Last segment of a robot thumb, which curls by about 37°. Take the thumb's base hinge as datum, y toward the fingers, z to the tip.

The thumb's body ends in a lug, 7.7 mm wide, that reaches z 61.5 and carries a bush for a 2.5 mm pivot pin at (1.3, 59). A 2 mm thick link pushes on a second 2.5 mm pin at (−9, 58.5); its line of push passes 10.2 mm from the pivot. Both pins are 10.6 mm long under a head 4 mm across and 1.4 high, with a similar screw head at the far end. Nothing should stick out to catch on things. The body's collar, also 7.7 mm wide, ends at z 54.6, and a 15.4 mm wide sleeve round the body ends at z 53. From the place given here, the tip swings 8° back and 29° toward the fingers.

A silicone pad will be moulded on the side toward the fingers; the whole ends at z 83. The pad grips with up to 16 N, and the tip may take a 50 N knock. 500 a year, indoors.

A 50 N knock at the very tip has a lever of 24 mm about the pivot, so the link answers with 50 × 24 / 10.2 = 118 N and the pivot carries up to 168 N. The base is a fork with an 8 mm channel round the lug, and its cheeks are 1.3 mm thick at the pins. The pressure there is 168 / (2 × 1.3 × 2.5) = 26 MPa, little for A356.

The outside is a rounded fingertip, so it is investment cast through its base. The channel is then milled out, which removes the gate as well, and the pin holes are reamed. The finish is satin aluminium.

The cheeks are cut back to 10.6 mm across at the pins, so neither head exceeds the 15 mm width. Where the back rounds off, a head on the link pin would still stand about 1 mm proud, and that can catch. With the link pin given here, the tip therefore misses this need, and it must not be assembled with that pin. The pin's designer is therefore asked for a plain link pin without heads, 2.48 mm across and 10.6 mm long. It slides into the reamed holes until its ends are flush with the cheeks, and is bonded there with retaining compound. The compound goes into the far hole and onto the last millimetre of the pin, so that none is dragged into the link's eye. The pivot pin's heads stand out by only 0.2 mm and can stay. The base starts at z 55.6, 1 mm above the collar. When the tip swings back by 8°, the rear corners of the cheeks, 13 mm behind the pivot and 3.4 mm below it, sink to 59 − 13 × sin 8° − 3.4 × cos 8° = z 53.8. They pass beside the collar, which fits into the channel, and stay 0.8 mm above the sleeve.

Beyond the fork the metal forms only the back. A 3.5 mm rib with four 2 mm holes stands into the pad and keys the silicone.

The model, in CadQuery:

```python
"""Thumb tip."""

import math
import cadquery as cq

PIVOT_PIN = 2.5
CHANNEL = 8
FORK = 10.6
TONGUE = 3.5
KEY_D = 2
TIP_PIVOT = (1.3, 59)
TIP_PIN = (-9, 58.5)
TIP_BASE = 55.6
TIP_ROOF = 62.2
TIP_ROWS = [(z, w, a, b, n, (a + b) / 2) for z, w, a, b, n in [
    (55, 7.2, -12.3, 5.5, 3.2), (62, 7.5, -11.5, 5.6, 3), (68, 7.4, -10.4, 4.8, 2.6), (74, 6.7, -9.6, 2.9, 2.3),
    (79, 5.2, -9, -0.2, 2.1), (82, 3.2, -8.5, -3.3, 2), (83.2, 0.9, -7.3, -5.7, 2)]]
DRAFT = 1.5


def outline(corners):
    """A polygon; a third number rounds that corner."""
    points = [c[:2] for c in corners]
    sketch = cq.Sketch().polygon([*points, points[0]])
    for u, v, radius in (c for c in corners if len(c) == 3):
        sketch = sketch.vertices(cq.selectors.NearestToPointSelector((u, v, 0))).fillet(radius).reset()
    return sketch


def across(sketch, width):
    """Extrudes a sketch of (y, z) along X, centred on x = 0."""
    return cq.Workplane("YZ", origin=(-width / 2, 0, 0)).placeSketch(sketch).extrude(width)


def section(z, half, y0, y1, power, mid, count=12):
    """Two superelliptic halves that meet at the widest line."""
    edges = []
    for high in (y0 - mid, y1 - mid):
        lean, fine = math.tan(math.radians(DRAFT)) * abs(high), []
        for k in range(401):
            angle = math.radians(k * 180 / 400)
            cos, sin = math.cos(angle), math.sin(angle)
            rise = abs(sin) ** (2 / power) if 0 < k < 400 else 0
            x = (half - lean * rise) * math.copysign(abs(cos) ** (2 / power), cos)
            fine.append(cq.Vector(x, mid + rise * high, z))
        run = [0]
        for p, q in zip(fine, fine[1:]):
            run.append(run[-1] + (q - p).Length)
        inner = []
        for k in range(1, count):
            s = run[-1] * k / count
            i = max(j for j in range(400) if run[j] <= s)
            inner.append(fine[i] + (fine[i + 1] - fine[i]) * ((s - run[i]) / (run[i + 1] - run[i])))
        ends = [cq.Vector(-lean, side * high, 0).normalized() * (run[-1] / count) for side in (1, -1)]
        edges.append(cq.Edge.makeSpline([fine[0], *inner, fine[-1]], tangents=ends, parameters=list(range(count + 1)), scale=False))
    return cq.Wire.assembleEdges(edges)


def even(rows, count=24):
    """Rows at even steps, on curves through the given ones that never overshoot them."""
    steps = [math.hypot(b[0] - a[0], max(abs(v - u) for u, v in zip(a[1:4], b[1:4]))) for a, b in zip(rows, rows[1:])]
    rates = [[(v - u) / h for u, v in zip(a, b)] for a, b, h in zip(rows, rows[1:], steps)]
    slopes = [rates[0], *([2 * p * q / (p + q) if p * q > 0 else 0 for p, q in zip(a, b)] for a, b in zip(rates, rates[1:])), rates[-1]]
    for i in range(count):
        s, k = i * sum(steps) / (count - 1), 0
        while k < len(steps) - 1 and s > steps[k]:
            s, k = s - steps[k], k + 1
        t, h = s / steps[k], steps[k]
        yield [(1 + 2 * t) * (1 - t) ** 2 * a + t * (1 - t) ** 2 * h * p + t * t * (3 - 2 * t) * b + t * t * (t - 1) * h * q
               for a, b, p, q in zip(rows[k], rows[k + 1], slopes[k], slopes[k + 1])]


def tip_body():
    return cq.Workplane(obj=cq.Solid.makeLoft([section(*row) for row in even(TIP_ROWS)]))


TIP_KEY_HOLES = [(-0.4, 66.2), (-2.9, 69), (-3.6, 72.2), (-4.5, 75.6)]


def tip_pad_side():
    return outline([(8, 63.2), (-4, 63.9, 4.5), (-5.6, 74, 20), (-7.8, 85), (8, 85)])


def tip_rib():
    return outline([(-7, 63), (2.5, 63), (1.2, 71.5, 4), (-4.5, 79, 2), (-7, 79)])


def tip_form():
    """Metal and pad as one form."""
    below = cq.Workplane("XY", origin=(0, 0, TIP_BASE)).rect(40, 40).extrude(-10)
    # seats for the pivot pin's heads, flats for the ends of the plain link pin
    seats = (
        cq.Workplane("YZ", origin=(FORK / 2, 0, 0))
        .pushPoints([(y, z - 2.45) for y, z in (TIP_PIVOT, TIP_PIN)])
        .rect(6.2, 11.1)
        .extrude(10 - FORK / 2)
        .edges("|X")
        .fillet(3)
    )
    return tip_body().cut(below).cut(seats).cut(seats.mirror("YZ"))


def tip_blank():
    return tip_form().cut(across(tip_pad_side(), 20)).union(across(tip_rib(), TONGUE))


channel = across(outline([(-15, TIP_BASE), (8, TIP_BASE), (8, TIP_ROOF), (-15, TIP_ROOF)]), CHANNEL)

result = (
    tip_blank()
    .cut(channel)
    .copyWorkplane(cq.Workplane("YZ", origin=(FORK / 2, 0, 0)))
    .pushPoints([TIP_PIVOT, TIP_PIN])
    .cskHole(PIVOT_PIN, PIVOT_PIN + 0.3, 90)
    .copyWorkplane(cq.Workplane("YZ", origin=(TONGUE / 2, 0, 0)))
    .pushPoints(TIP_KEY_HOLES)
    .hole(KEY_D)
)
```
